Design the lower body shell of a spraying drone. It closes the sides of the electronics bay and carries the camera. Datum: centre of the aircraft at arm-axis height, z up, nose toward -y.

- Canopy: 2 mm wall, leaning in 8° upward. Its rim lies at z = 0 through (126, 30), (108, 92), (44, 129), mirrored in both axes, with 16 mm corner radii. Four M3 screws pass through it 6 mm above the rim, near (±113, ±76).
- Six arms, every 60° from +x, in rubber grommets of 36 mm centred on z = 0.
- Antenna lead, 3 mm thick, enters through a notch in the canopy's rim near (122, 44), centred at z = 2. Keep its way free.
- Floor plate: underside at z = -22.5, M3 screws from below at (±20, ±108). A sponge strip on its edge seals against your wall.
- Camera: 76 x 28 mm flat back on the nose, centred at z = -21; M3 screws at (±9, -7.5) from there, lead at (0, 8).
- Leg sockets, 24 mm round under a 40 mm flange, leave the plate at (±88.8, ±55), leaning out 19°. Plugs between them need access.

Sun, chemicals, daily washing. 600 a year.

The shell has to meet the canopy, seal against the floor plate and stay open underneath. I mould it in ASA, which stands sunlight. The wall is 2 mm and leans in 8° downward, which gives the mould its draft and presses on the plate's sponge.

A lip rises 3 mm inside the canopy with 0.1 mm of play, so water running down the joint stays outside. Half-round notches take the lower halves of the 36 mm grommets.

Four tabs, about 10 mm wide and 11 mm high, stand inside the canopy and take heat-set M3 inserts, because screws cut straight into plastic would wear at each opening. Four hollow posts reach up to the plate at z = -22.5. Their 2 mm roofs carry the screws, and the hollows keep the walls even.

Only nose and tail have a floor. Between them a narrow flange stiffens the edge and leaves room for the plugs. It is 5.5 mm wide, measured from the wall's outside, and at z = -36 it clears each leaning 24 mm socket by 1.1 mm. A flange of 6.5 mm would leave only 0.09 mm, which the moulding's scatter can use up. The tab and camera holes point sideways, so they are drilled after moulding.

The model, in build123d:

```python
"""Skirt."""

import math
from build123d import *

ARM_COUNT, ARM_STEP = 6, 60
CLEAR = {3: 3.4, 4: 4.5, 5: 5.5}
PLATE_T, PLATE_GAP = 2.5, 40
PLATE_OUT = PLATE_GAP / 2 + PLATE_T
SKIRT_POST = (20, 108)
SHELL_CORNERS, SHELL_CORNER_R = ((126, 30), (108, 92), (44, 129)), 8
SHELL_WALL, SHELL_LEAN = 2, 8
SKIRT_H, SKIRT_FLANGE, SKIRT_FLOOR_Y = 36, 5.5, 98  # the flange clears the leaning leg sockets by 1.1
LIP_H, LIP_PLAY, LIP_INSET = 3, 0.1, 3.5  # the skirt's lip stands inside the canopy and sheds water
GROMMET_D = 36
TAB_W, TAB_H, TAB_T, TAB_SCREW_Z = 12, 11, 3, 6
CAMERA_Z = -21
CAMERA_SCREW_X = 9
CAMERA_SCREW_Y = -7.5
UP, DOWN = (0, 0, 1), (0, 0, -1)
BASE = (Align.CENTER, Align.CENTER, Align.MIN)


def sin(degrees):
    return math.sin(math.radians(degrees))


def cos(degrees):
    return math.cos(math.radians(degrees))


def tan(degrees):
    return math.tan(math.radians(degrees))


def polar(r, angle):
    return r * cos(angle), r * sin(angle)


def turn(point, angle):
    x, y = point
    return x * cos(angle) - y * sin(angle), x * sin(angle) + y * cos(angle)


def four(point):
    """A point and its mirror images in both axes."""
    x, y = point
    return [(x, y), (-x, y), (-x, -y), (x, -y)]


def mirrored(quarter):
    """A whole outline from its first quarter."""
    half = [*quarter, *((-x, y) for x, y in reversed(quarter))]
    return [*half, *((x, -y) for x, y in reversed(half))]


def outline(points, plane=Plane.XY, radius=0, inset=0):
    """A sketch through points; a third number rounds that corner."""
    with BuildSketch(plane) as sketch:
        add(Face(Wire.make_polygon([(p[0], p[1], 0) for p in points])))
        if inset:
            offset(amount=-inset, kind=Kind.INTERSECTION)
        if radius:
            fillet(sketch.vertices(), radius)
        for x, y, r in (p for p in points if len(p) == 3):
            fillet(sketch.vertices().sort_by_distance((x, y, 0))[0], r)
    return sketch.sketch


def turned(profile, mode=Mode.ADD, at=(0, 0, 0), along=UP):
    """Revolves (radius, height) points about an axis."""
    side = Plane(at, z_dir=along).x_dir
    revolve(outline(profile, Plane(at, x_dir=side, z_dir=side.cross(Vector(along)))), Axis(at, along), mode=mode)


def rod(at, along, d, length, mode=Mode.ADD):
    with Locations(Plane(at, z_dir=along)):
        Cylinder(d / 2, length, align=BASE, mode=mode)


def hole(at, along, d, depth):
    rod(at, along, d, depth, Mode.SUBTRACT)


def block(x, y, z, mode=Mode.ADD):
    with Locations((sum(x) / 2, sum(y) / 2, sum(z) / 2)):
        Box(x[1] - x[0], y[1] - y[0], z[1] - z[0], mode=mode)


ANGLES = [k * ARM_STEP for k in range(ARM_COUNT)]


def facet(a, b, share=0.5):
    """A place along a side of the shell's rim, and the way that side faces."""
    a, b = Vector(*a, 0), Vector(*b, 0)
    return a + (b - a) * share, (b - a).cross(Vector(UP)).normalized()


def leaning(middle, out, z):
    """The plane of the shell's outside at height z over or under the rim."""
    normal = out * cos(SHELL_LEAN) + Vector(0, 0, math.copysign(sin(SHELL_LEAN), z))
    return Plane(middle - out * abs(z) * tan(SHELL_LEAN) + Vector(0, 0, z), x_dir=Vector(UP).cross(out), z_dir=normal)


RIM = mirrored(SHELL_CORNERS)
CHEEKS = [facet(RIM[k], RIM[k + 1], share) for k, share in ((0, 0.74), (4, 0.26), (6, 0.74), (10, 0.26))]
TAB_SCREWS = [leaning(*cheek, TAB_SCREW_Z) for cheek in CHEEKS]
NOSE_FACE = leaning(*facet(RIM[8], RIM[9]), CAMERA_Z)
APOTHEMS = [max(turn(p, -a)[0] for p in RIM) for a in ANGLES]
PUCK_LEAD = leaning(*facet(RIM[0], RIM[1], 0.22), 2)
CAMERA_LEAD_UP = 8
CAMERA_HOLES = [(-CAMERA_SCREW_X, CAMERA_SCREW_Y, CLEAR[3]), (CAMERA_SCREW_X, CAMERA_SCREW_Y, CLEAR[3]), (0, CAMERA_LEAD_UP, 6)]


def leaning_prism(inset, z0, z1):
    rim = lambda z: outline(RIM, Plane.XY.offset(z), SHELL_CORNER_R + 8 - inset - abs(z) * tan(SHELL_LEAN), inset + abs(z) * tan(SHELL_LEAN))
    with BuildPart() as prism:
        loft([rim(z0), rim(z1)], ruled=True)
    return prism.part


def arm_notches():
    for angle, apothem in zip(ANGLES, APOTHEMS):
        hole((*polar(apothem - 14, angle), 0), (*polar(1, angle), 0), GROMMET_D, 20)


def skirt_body(inset=0):
    return leaning_prism(inset, -SKIRT_H + inset, 0)


def skirt_opening():
    with BuildPart() as opening:
        extrude(outline(RIM, Plane.XY.offset(-SKIRT_H), SHELL_CORNER_R, SKIRT_H * tan(SHELL_LEAN) + SKIRT_FLANGE), SHELL_WALL, dir=UP)
        block((-130, 130), (-SKIRT_FLOOR_Y, SKIRT_FLOOR_Y), (-SKIRT_H, 0), Mode.INTERSECT)
    return opening.part


def tower_room(x, y, mode):
    turned([(0, -SKIRT_H), (4, -SKIRT_H), (3.6, -PLATE_OUT - SHELL_WALL), (0, -PLATE_OUT - SHELL_WALL)], mode, (x, y, 0))


def tab_profile():
    """Out from the rim, and up: a tab that stands inside the canopy's wall."""
    lean, back = tan(SHELL_LEAN), -SHELL_WALL - TAB_T
    return [(-1, 0), (-SHELL_WALL, 0), (-SHELL_WALL - TAB_H * lean, TAB_H), (back - 0.5, TAB_H), (back - 0.8, -29), (-5.2, -29)]


def skirt_lip():
    """It grows out of the wall, and is notched for the arms and the antenna's lead."""
    root, r = -16, GROMMET_D / 2
    inside = [outline(RIM, Plane.XY.offset(z), SHELL_CORNER_R + 8 - inset, inset) for z, inset in ((root, LIP_INSET + 0.35), (LIP_H, LIP_INSET))]
    with BuildPart() as lip:
        add(leaning_prism(SHELL_WALL / 2, root, 0))
        add(leaning_prism(SHELL_WALL + LIP_PLAY, 0, LIP_H))
        loft(inside, ruled=True, mode=Mode.SUBTRACT)
        notches = [(polar(apothem, angle), polar(1, angle), r) for angle, apothem in zip(ANGLES, APOTHEMS)]
        for at, out, half in [*notches, (tuple(PUCK_LEAD.origin)[:2], tuple(PUCK_LEAD.z_dir)[:2], 2.5)]:
            across = Plane((*at, 0), x_dir=Vector(UP).cross(Vector(*out)), z_dir=(*out, 0))
            extrude(outline([(-half, 0), (half, 0), (half + 0.5, LIP_H + 1), (-half - 0.5, LIP_H + 1)], across), 10, both=True, mode=Mode.SUBTRACT)
    return lip.part


drilled = True

with BuildPart() as skirt:
    add(skirt_body())
    add(skirt_body(SHELL_WALL), mode=Mode.SUBTRACT)
    add(skirt_opening(), mode=Mode.SUBTRACT)
    add(skirt_lip())
    arm_notches()
    for x, y in four(SKIRT_POST):
        turned([(0, -SKIRT_H + 1), (6, -SKIRT_H + 1), (5.6, -PLATE_OUT), (0, -PLATE_OUT)], at=(x, y, 0))
        tower_room(x, y, Mode.SUBTRACT)
        hole((x, y, -PLATE_OUT), DOWN, CLEAR[3], 3)
    for middle, out in CHEEKS:
        with BuildPart():
            extrude(outline(tab_profile(), Plane(middle, x_dir=out, z_dir=out.cross(Vector(UP)))), TAB_W / 2, both=True)
            with BuildSketch(Plane(middle + Vector(0, 0, -SKIRT_H), x_dir=out)):
                Rectangle(24, TAB_W - 0.2)
            extrude(amount=SKIRT_H + TAB_H + 1, taper=1, mode=Mode.INTERSECT)
    if drilled:
        for seat in TAB_SCREWS:
            hole(seat.origin, -seat.z_dir, 4, 7)  # for a heat-set insert M3
        for x, y, d in CAMERA_HOLES:
            hole(NOSE_FACE.from_local_coords((x, y, 0)), -NOSE_FACE.z_dir, d, 3)

result = skirt.part
```
